In a circuit breaker pole, this part takes over the arc from two opening contact arms and leads it down to a stack of splitter plates. It also carries a resistor's current to the load terminal: up to 400 A for 30 ms. From the left face (x), rail floor (u) and lower end (z), the open arms end near u 25.5, z 62. The first plate's face is at u 4.55, z 21.8 to 38.8, and the chamber spans x 1.5 to 25.5. The resistor's wire is brazed to the part's back at u 20, x 10, z 61 to 67; its body fills x 2.2 to 12.2 above z 68.4. A magnet 11 mm thick lies beyond x 12.8, its axis running from u 30, z 73 to u 17, z 84. The terminal copper's underside is at z 94, x 7.7 to 21, u 26 to 31. Make 180,000 a year.

The arc needs an unbroken surface from the arm ends to the plates, and the same piece has to reach the terminal past a resistor and a magnet. One bent strip does both.

I use 1 mm mild steel, nickel plated, from a progressive die. Steel stands the arc's foot better than copper, and the current is brief. The lower part is 23.8 mm wide, so it faces both arms. It stands 4.5 mm from the open arm ends, slopes down and back, and ends upright at u 3.2, which leaves 0.85 mm to the first plate, like one more gap of the stack.

Above z 67.5 only a tail 10.5 mm wide goes on, from x 13.5 to 24. That clears the resistor body by 1.3 mm. The tail steps back to u 10.5 to pass behind the magnet, then turns forward under the terminal copper, where it overlaps by 7.5 by 4 mm for brazing.

CAD program (CadQuery, mm):

```python
"""Arc runner."""

import math
import cadquery as cq

PITCH = 27
WALL = 1.5
PLAY = 0.1
SEAM = PITCH / 2
FAR = PITCH - WALL
TONGUE_T = 2
BRACKET_Z = 95
CHAMBER_X = (WALL + PLAY, FAR - PLAY)
RUNNER_T = 1
TAIL_X, TAIL_Z = (SEAM, 24), BRACKET_Z - (TONGUE_T + RUNNER_T) / 2
RUNNER = [(3.2, 21), (3.2, 40.8), (11, 43.6), (20.5, 58), (20.5, 69.5), (10.5, 76), (10.5, TAIL_Z), (30, TAIL_Z)]
SIDE = cq.Plane((0, 0, 0), xDir=(0, -1, 0), normal=(-1, 0, 0))  # (u, z), drawn along x


def strip(view, path, thickness):
    """The edge view of a bent strip."""
    radius = thickness + thickness / 2
    path = [cq.Vector(*point) for point in path]
    # up one side of the strip and back down the other
    for route in (path, path[::-1]):
        legs = [(b - a).normalized() for a, b in zip(route, route[1:])]
        sides = [leg.cross(cq.Vector(0, 0, 1)) * (thickness / 2) for leg in legs]
        start, end = route[0] + sides[0], route[-1] + sides[-1]
        view = view.moveTo(start.x, start.y) if route is path else view.lineTo(start.x, start.y)
        for i, corner in enumerate(route[1:-1]):
            reach = radius * math.tan(legs[i].getAngle(legs[i + 1]) / 2)
            p = corner - legs[i] * reach + sides[i]
            q = corner + legs[i + 1] * reach + sides[i + 1]
            view = view.lineTo(p.x, p.y).tangentArcPoint((q.x, q.y), relative=False)
        view = view.lineTo(end.x, end.y)
    return view.close()


runner = strip(
    cq.Workplane(SIDE).workplane(offset=-CHAMBER_X[1]),
    [*RUNNER[:4], (RUNNER[3][0], 67.5)],
    RUNNER_T,
).extrude(CHAMBER_X[1] - CHAMBER_X[0])

# tail to the terminal copper
tail = strip(
    cq.Workplane(SIDE).workplane(offset=-TAIL_X[1]),
    [(RUNNER[3][0], 67.5), *RUNNER[4:]],
    RUNNER_T,
).extrude(TAIL_X[1] - TAIL_X[0])

result = runner.union(tail)
```
